Umbrella grips of 25 to 40 mm stand in a round socket and are locked by a thumb screw from the side. This is the screw itself, without its head.

Measure from the socket's axis. The far wall is 21.5 mm beyond it. On the near side a brass bush, threaded M8 × 1.25, runs from 20.5 to 30.5 mm out, and the screw's head stops against a boss at 32 mm. The stud must press a 25 mm grip to the far wall with at least 5 mm left for a soft one, and the thread must not jam before the head stops.

The plastic head is 13.5 mm high and 8.5 mm thick, and is moulded round the stud's outer end; that end must not twist or pull out. Torque reaches 1.5 N m, thrust 940 N. It gets rained on. Yearly need: 50,000.

A 25 mm grip against the far wall has its near side 3.5 mm short of the axis, 28.5 mm from the head's stop. With 5 mm for softness the stud needs 33.5 mm; I make it 38, which leaves 9.5.

At 50,000 a year this is a headed part rather than a turned one. C10C wire at the thread's pitch diameter, about 7.2 mm, is pointed and its tail extruded, then thread and knurl are rolled, so no metal is cut away. Black zinc plating keeps off rust.

The tail is 5.5 mm across and 10.5 mm long. That leaves 1.5 mm of plastic on each side in the 8.5 mm head and 3 mm over the end. Its knurl carries the torque, and 1.5 N m twists the tail to only 46 MPa. The knurl is crossed, not straight, because tightening the head on its stop also pulls on the tail, with up to 940 N. Over the tail's 181 mm² that is about 5 MPa of shear in the plastic, which it bears easily. The model draws the tail plain, and its note calls for the crossed knurl.

A 2.5 mm cone joins thread and tail. With the head on its stop, the cone's first 1 mm lies inside the bush, where it is still 8 to 7 mm thick against a thread bore of 6.65 mm. Left plain, it would jam 1 mm before the head stops, so the thread is rolled on over the first 1.5 mm of the cone. That takes it 0.5 mm past the bush's outer end, where the cone is down to 6.5 mm and clears the bore. The model draws the thread plain too, and its note says how far it runs. The tip has a 1 mm chamfer to start the thread.

CAD program (OpenSCAD, mm):

```openscad
// Thumb stud. Z = 0 is the head's inner end, 32 mm from the socket's axis when screwed right in; the tip points to -Z.

$fn = 96;

EDGE_R = 1;
BREAK_R = 0.5;
M8 = 8;
// Drawn plain: the thread runs from the tip over the first 1.5 mm of the cone, and the tail has a crossed knurl
STUD_L = 38;
STUD_CONE = 2.5;
TAIL_D = 5.5;
TAIL_L = 10.5;  // the tail lies in the head

module stud() {
    rotate_extrude()
        polygon([
            [0, -STUD_L],
            [M8 / 2 - EDGE_R, -STUD_L],
            [M8 / 2, -STUD_L + EDGE_R],
            [M8 / 2, -STUD_CONE],
            [TAIL_D / 2, 0],
            [TAIL_D / 2, TAIL_L - BREAK_R],
            [TAIL_D / 2 - BREAK_R, TAIL_L],
            [0, TAIL_L],
        ]);
}

stud();
```
